This is the last pinion before the output of a steering servo, and the most heavily loaded. Heights are from its lower end.

- It turns on a fixed, hardened 1.2 mm pin, greased, at up to 190 rpm, reversing.
- A wheel with a 4.2 mm H7 bore, 1.8 mm thick, sits on it from 0.1 to 1.9 mm and brings 0.137 N m at stall, 0.046 N m lasting.
- It drives the output wheel: 34 teeth, module 0.3, 20 degrees, shift -0.3, face from 2.2 to 4.5 mm. The centres are 7.2 mm apart, and the reduction is 2.3 to 2.5.
- The housing's boss lies at 4.9 mm.
- Side play on the pin should be as small as will run.
- The yearly need is 100,000.

Fourteen teeth give 2.43:1 and fit the 7.2 mm centres. The wheel's shift of -0.3 is answered with +0.3, which keeps the standard centre distance and thickens the pinion's teeth at the root.

The tooth force at stall is about 0.137 N m / 2.1 mm = 65 N, friction included. Each pinion tooth also works 2.4 times as often as a wheel tooth. So it is 42CrMo4, used as sold, with no heat treatment after cutting. It is turned, drilled, reamed and hobbed on its bore.

The lowest 1.9 mm of the teeth is turned down to 4.24 mm and pressed into the wheel with 0.04 mm of grip. The full teeth above, 4.95 mm across, stop the wheel.

There is 1.2 mm of steel between bore and root, so pressing hardly closes the bore. It can be 1.22 mm, for 0.02 mm of play. The length of 4.7 mm leaves 0.2 mm under the boss.

CAD program (CadQuery, mm):

```python
"""Third pinion."""

from math import acos, cos, degrees, pi, radians, sin, tan
import cadquery as cq

MODULE, PRESSURE_ANGLE = 0.3, 20
PINION_TEETH = (8, 0.4, 3.2, 0)
LAST_TEETH = (14, 0.3, 4.95, 0.02)
GEARS = {
    1: dict(pinion=PINION_TEETH, length=4, bore=1.24, face=0.8, seat=2.8, grip=0.035),
    2: dict(pinion=PINION_TEETH, length=3.2, bore=1.23, face=0.8, seat=2.8, grip=0.04),
    3: dict(pinion=LAST_TEETH, length=4.7, bore=1.22, face=1.8, seat=4.2, grip=0.04),
}
STUB_PROUD = 0.1
BREAK = 0.1


def tip_d(teeth):
    return teeth[2]


def polar(radius, turn):
    return radius * cos(radians(turn)), radius * sin(radians(turn))


def gear_outline(teeth):
    """Involute teeth, the first centred on +x. They run a little past the tip circle, which the blank sets."""
    count, shift, tip, thinning = teeth
    angle = radians(PRESSURE_ANGLE)
    pitch_r, root_r, end_r = MODULE * count / 2, MODULE * (count / 2 - 1.25 + shift), tip / 2 + MODULE / 20
    thickness = MODULE * (pi / 2 + 2 * shift * tan(angle)) - thinning

    def flank(r):
        roll = acos(min(pitch_r * cos(angle) / r, 1))
        return degrees(thickness / (2 * pitch_r) + tan(angle) - angle - tan(roll) + roll)

    radii = [root_r + (end_r - root_r) * k / 5 for k in range(6)]
    outline = cq.Workplane("XY").moveTo(*polar(root_r, -flank(root_r)))
    for turn in (360 * k / count for k in range(count)):
        rising, falling = ([polar(r, turn + side * flank(r)) for r in radii] for side in (-1, 1))
        outline = (
            outline.spline(rising[1:], includeCurrent=True)
            .lineTo(*falling[-1])
            .spline(falling[-2::-1], includeCurrent=True)
            .threePointArc(polar(root_r, turn + 180 / count), polar(root_r, turn + 360 / count - flank(root_r)))
        )
    return outline.close()


def turned(profile):
    """A solid of revolution about z from (radius, height) corners."""
    return cq.Workplane("XZ").polyline(profile).close().revolve(360, (0, 0, 0), (0, 1, 0))


def pinion_profile(number):
    gear = GEARS[number]
    r, stub, tip, shoulder = gear["bore"] / 2, (gear["seat"] + gear["grip"]) / 2, tip_d(gear["pinion"]) / 2, gear["face"] + STUB_PROUD
    return [(r + BREAK, 0), (stub - BREAK, 0), (stub, BREAK), (stub, shoulder), (tip, shoulder), (tip, gear["length"]), (r, gear["length"]), (r, BREAK)]


def toothed(profile, teeth):
    return turned(profile).intersect(gear_outline(teeth).extrude(max(z for _, z in profile)))


number = 3

result = toothed(pinion_profile(number), GEARS[number]["pinion"])
```
